A shallow steel box behind a 1 U rack panel holds a 24 V interlock board and needs a removable top, 60 a year, that keeps dropped screws and dust out. The box is open above, 431.6 mm wide between its side walls and 147.6 mm long inside, with bends of 1.2 mm inside radius at its corners and walls 40 mm high. That length runs from the rear wall to two flanges, 17 mm wide, that turn in behind the panel; over the 400 mm between them the panel itself closes the front, 1.2 mm farther on. Each side wall has two holes for 2.9 mm screws, 10 mm below its upper edge and 59 mm to either side of the middle of its length, and the box's floor has edges that already rise 16 mm inside the walls; nothing may stand above the walls' upper edge.

Only its own weight loads this lid, so I make it of 1.2 mm steel, laser cut and folded twice into a channel.

It drops between the walls and lies flush with their upper edge. It is 431 mm wide. The full 431.6 mm inside the box would leave no play: the flanges can spring in at their free edges but not at the folds, so a lid folded a few tenths too wide would jam. The screws draw flange and wall together over the 0.3 mm on each side.

The flanges are 16 mm deep. The screws pass 10 mm down, which leaves 6 mm of sheet under them, and 8 mm stay free above the floor's edges. Pilot holes of 2.3 mm take the tapping screws, so the lid needs no nuts.

At 145 mm long it leaves 1.3 mm at the rear wall and at the two front flanges, just enough to clear the bends in the box's corners, and 2.5 mm to the panel between those flanges. Screws with heads of 5 mm or more can't fall through, but dust could, so a strip of soft self-adhesive foam, 3 mm thick, is stuck under each end. It stands out 2 mm at the rear wall and at the two front flanges, and 4 mm over the 400 mm between them, so the box squeezes it by 0.7 mm and the panel by 1.5 mm. The strips are knife-cut to shape: they are stuck down between the lid's own flanges, 428.6 mm apart, but their free edges are 431.6 mm long and so fill the box's corners too. The lid's ends have no flanges. The surface is closed, without vents or other holes.

The model, in build123d:

```python
"""Interlock lid."""

from build123d import *

PILOT = 2.3  # for 2.9 tapping screws
THIN_T = 1.2
COVER_FLANGE = 16
COVER_SCREW = 10
COVER_INSET = 16
COVER_PLAY = 0.3  # to the wall on each side
INTERLOCK_BOX = (434, 40, 150)


def fold(points, t):
    """Section of a sheet that lies to the left of the line through the points; each bend has an inside radius of t."""
    line = [Vector(p) for p in points]
    ways = [(b - a).normalized() for a, b in zip(line, line[1:])]
    left = [Vector(-w.Y, w.X) for w in ways]
    other = [p + (a + b) * (t / (1 + a.dot(b))) for p, a, b in zip(line, left[:1] + left, left + left[-1:])]
    with BuildSketch() as section:
        Polygon(*line, *other[::-1], align=None)
        for p, q, a, b in zip(line[1:], other[1:], ways, ways[1:]):
            outer, inner = (p, q) if a.cross(b).Z > 0 else (q, p)
            fillet(section.vertices().sort_by_distance(inner)[0], t)
            fillet(section.vertices().sort_by_distance(outer)[0], 2 * t)
    return section.sketch


def channel(w, depth, t):
    """Section of a channel with its back on y = 0 and its flanges toward -y."""
    return fold([(w / 2, -depth), (w / 2, 0), (-w / 2, 0), (-w / 2, -depth)], t)


def pierce(points, d, plane=Plane.XY, depth=1000):
    """Round holes, so deep to both sides of the plane."""
    with BuildSketch(plane) as holes:
        with Locations(*points):
            Circle(d / 2)
    extrude(holes.sketch, depth, both=True, mode=Mode.SUBTRACT)


def box_cover(size):
    """Top or bottom of a box; its flanges lie inside the walls."""
    extrude(Plane.XZ * channel(size[0] - 2 * (THIN_T + COVER_PLAY), COVER_FLANGE, THIN_T), size[2] / 2 - 2 * THIN_T - 0.1, both=True)
    pierce([(s * (size[2] / 2 - COVER_INSET), -COVER_SCREW) for s in (-1, 1)], PILOT, Plane.YZ)


with BuildPart() as cover:
    box_cover(INTERLOCK_BOX)  # foam strips under both ends close the slots there

result = cover.part
```
